We need a screw cap for the oil filler of a machine-tool lubrication pump. The operator opens it by hand, often with oily fingers, and tightens it to about 1 N m. It must keep coolant splash out.

Measured up from the tank's cover plate:

- Neck: M40 x 1.5 outside, 11 mm high. A strainer rim, 37.4 mm across, lies on it and reaches 12 mm.
- Gasket: a flat rubber ring, 40 x 47 mm and 1.5 mm thick, on the plate round the neck. It should be squeezed by 0.2 mm.
- Chain post: in the middle of the cap's top, where it must turn freely. It has a 6 mm shoulder and a 4 mm pin reaching 5 mm below it. A clip on it, 7 mm across, holds 2.9 mm below the shoulder.

The tank breathes through the post. Volume is 4,000 a year.

Grip, a flat sealing face and a free-turning post are what this cap has to provide. At 4,000 a year a die pays, and it forms the grip at no extra cost. So the cap is die cast in A380 aluminium, then threaded and polished.

The thread is M40 x 1.5 and 11 mm long. The foot is a plain band 47 mm across, which covers the gasket exactly. Above it the cap widens to 48 mm and carries 84 flutes, 0.7 mm deep. At that radius 1 N m asks for 1,000 / 24 = 42 N from the fingers, which could slip on smooth, oily metal. The flutes lean inward toward the top, so the die can draw off them.

The top is 2.5 mm thick in the middle, which leaves the post 0.4 mm of end play. Its hole is 4.3 mm. The cap is 19.5 mm high, so the pin's end stays 3.8 mm above the strainer.

CAD program (FreeCAD, mm):

```python
"""Filler cap. z = 0 is its foot, 1.3 mm above the cover plate when the gasket is squeezed."""

import math
import FreeCAD as App
import Part
from FreeCAD import Vector

DRAFT = 1
SLOPE = math.tan(math.radians(DRAFT))
CAP_D, CAP_BAND_D, CAP_H, CAP_BAND, CAP_DOME, CAP_WALL = 48, 47, 17.5, 6, 2, 2.5
CAP_RIBS = 84
CAP_RIB = 0.7
CAP_TOP = CAP_H + CAP_DOME
NECK_D = 40
NECK_PITCH = 1.5
NECK_H = 11
CAP_BORE = NECK_D - NECK_PITCH
CAP_BORE_H = 13.5
POST_D = 6
POST_HOLE = 4.3


def turned(*points):
    """A solid of revolution about z from (radius, height) corners."""
    corners = [Vector(x, 0, z) for x, z in points]
    profile = Part.Face(Part.makePolygon(corners + corners[:1]))
    return profile.revolve(Vector(0, 0, 0), Vector(0, 0, 1), 360)


r, band, bore = CAP_D / 2, CAP_BAND_D / 2, CAP_BORE / 2
cap = turned((0, 0), (band, 0), (band, CAP_BAND), (r, CAP_BAND), (r - 0.3, CAP_H - 0.5), (r - 1.5, CAP_H + 0.3), (POST_D, CAP_TOP), (0, CAP_TOP))

corners = [Vector(x, y, CAP_BAND + 0.5) for x, y in
           ((r - CAP_RIB, -0.2), (r + 0.3, -0.8), (r + 0.3, 0.8), (r - CAP_RIB, 0.2))]
flute = Part.Face(Part.makePolygon(corners + corners[:1])).extrude(Vector(-1.5 * SLOPE * CAP_H, 0, CAP_H))
cap = cap.cut([flute.rotated(Vector(0, 0, 0), Vector(0, 0, 1), i * 360 / CAP_RIBS) for i in range(CAP_RIBS)])

cap = cap.cut(turned((0, 0), (NECK_D / 2, 0), (NECK_D / 2, NECK_H), (bore, NECK_H), (bore, CAP_BORE_H), (bore - 0.6, CAP_BORE_H),
                     (bore - 1.2, CAP_H - CAP_WALL + 0.3), (POST_D, CAP_TOP - CAP_WALL), (0, CAP_TOP - CAP_WALL)))
cap = cap.cut(Part.makeCylinder(POST_HOLE / 2, CAP_TOP))  # the post swivels here

result = cap.removeSplitter()
Part.show(result)
```
